- Carries a gearbox's torque down to a cord pulley that hangs well below it.
- Datum: the cord's plane; heights upward.
- Gearbox shaft: 20 mm, from 158 down to 122 mm, with a 6 mm key centred at 139.5 mm.
- Pulley: bore 20 mm, 6 mm key 32 mm long centred at 35.5 mm. Its hub ends at 54 mm, against the bearing.
- Bearing 6004, 20 × 42 × 12 mm, from 54 to 66 mm.
- The housing above the bearing has a 37 mm bore.
- Set screws are reached from the side at 130 and 142 mm.
- Load: 10.2 N m at peak, with the cord pulling sideways by up to 250 N, both ways round.
- One a year, in a dry room.

The shaft needs a socket at the top and a journal at the bottom, true to each other, so it is turned in one piece from stainless 303, 158 mm long.

The lower 20 mm journal takes the pulley. At the upper end of its keyway the cord bends it with 250 × 51.5 = 12.9 N m; with 642 mm³ left there, that is 20 MPa. The bearing seat is 20.01 mm, a light press, and ends at a 25 mm neck against which the bearing stops.

The hub is 34 mm, which leaves 1.5 mm all round in the housing. Its 20 mm bore is 40 mm deep. The gearbox's keyway is slotted inside, so 4.2 mm of wall stays whole behind the key. A groove 26.5 mm across at the bottom gives the slotting tool room to run out. Two M6 set screws, a quarter turn from the key, stop the shaft from dropping.

The model, in OpenSCAD:

```openscad
// Drive shaft. It stands upright, with the cord's plane and its lower end at z = -104: add 104 to z for the height over the cord.

$fn = 96;
eps = 0.01;

LEAD = 0.5;  // lead-in chamfers
SLIP = 0.02;  // a close fit's play, taken off the shaft
SEAT_PRESS = 0.01;
UPPER_Z = 0;
LOWER_Z = -104;
NOSE_TOP = 54;
SET_SCREWS = [26, 38];
SET_SCREW_D = 6;

// DIN 6885; its middle over the cord
RING_KEY_W = 6;
RING_KEY_L = 32;
RING_KEY_DEPTH = 3.5;
RING_KEY_HUB = 2.8;
RING_KEY_Z = 35.5;

SHAFT_BEARING = [20, 42, 12];  // bore, outside diameter, width
DROP = UPPER_Z - LOWER_Z;
SHAFT_HUB = 34;
SHAFT_TOP = NOSE_TOP;
SHAFT_HUB_END = 4;
SHAFT_NECK = 25;
SHAFT_SOCKET = 40;
SHAFT_RELIEF = [26.5, 4];  // the groove in which the hub's keyway runs out
RING_DRIVE_SHAFT = 20;

PULLEY_KEYWAY = RING_DRIVE_SHAFT / 2 + RING_KEY_HUB;
HOUSING_END = NOSE_TOP - DROP;
SHAFT_SHOULDER = HOUSING_END + SHAFT_BEARING[2];
SHAFT_END = LOWER_Z;
SHAFT_SEAT = SHAFT_BEARING[0] + SEAT_PRESS;
SHAFT_KEYWAY = [LOWER_Z + RING_KEY_Z, RING_DRIVE_SHAFT / 2 - RING_KEY_DEPTH];  // its middle and its floor
SHAFT_FLOOR = SHAFT_TOP - SHAFT_SOCKET;  // the floor of the hub's bore

// The turned piece's half section: [radius, z] points.
module shaft_rim() {
    end_r = (RING_DRIVE_SHAFT - SLIP) / 2;
    hub_r = SHAFT_HUB / 2;
    bore_r = RING_DRIVE_SHAFT / 2;
    polygon([
        [0, SHAFT_END],
        [end_r - 2 * LEAD, SHAFT_END],
        [end_r, SHAFT_END + 2 * LEAD],
        [end_r, HOUSING_END - 1],
        [SHAFT_SEAT / 2, HOUSING_END],
        [SHAFT_SEAT / 2, SHAFT_SHOULDER],
        [SHAFT_NECK / 2, SHAFT_SHOULDER],
        [SHAFT_NECK / 2, SHAFT_HUB_END],
        [hub_r - LEAD, SHAFT_HUB_END],
        [hub_r, SHAFT_HUB_END + LEAD],
        [hub_r, SHAFT_TOP - LEAD],
        [hub_r - LEAD, SHAFT_TOP],
        [bore_r + LEAD, SHAFT_TOP],
        [bore_r, SHAFT_TOP - LEAD],
        [bore_r, SHAFT_FLOOR + SHAFT_RELIEF[1]],
        [SHAFT_RELIEF[0] / 2, SHAFT_FLOOR + SHAFT_RELIEF[1]],
        [SHAFT_RELIEF[0] / 2, SHAFT_FLOOR],
        [0, SHAFT_FLOOR]
    ]);
}

// The round-ended keyway at the lower end.
module key_slot() {
    width = RING_KEY_W + SLIP;
    translate([SHAFT_KEYWAY[1], 0, SHAFT_KEYWAY[0]])
        rotate([0, 90, 0])
            hull()
                for (side = [-1, 1])
                    translate([side * (RING_KEY_L - width) / 2, 0, 0])
                        cylinder(d = width, h = RING_KEY_DEPTH + eps);
}

// The keyway in the hub's bore, from the relief groove up through the top.
module hub_keyway() {
    width = RING_KEY_W + SLIP;
    start = SHAFT_FLOOR + SHAFT_RELIEF[1] / 2;
    translate([0, -width / 2, start])
        cube([PULLEY_KEYWAY, width, SHAFT_TOP - start + eps]);
}

module set_screw_holes() {
    depth = (SHAFT_HUB - RING_DRIVE_SHAFT) / 2 + 2;
    for (z = SET_SCREWS)
        translate([0, SHAFT_HUB / 2 + eps, z])
            rotate([90, 0, 0])
                cylinder(d = SET_SCREW_D, h = depth + eps);
}

difference() {
    rotate_extrude() shaft_rim();
    key_slot();
    hub_keyway();
    set_screw_holes();
}
```
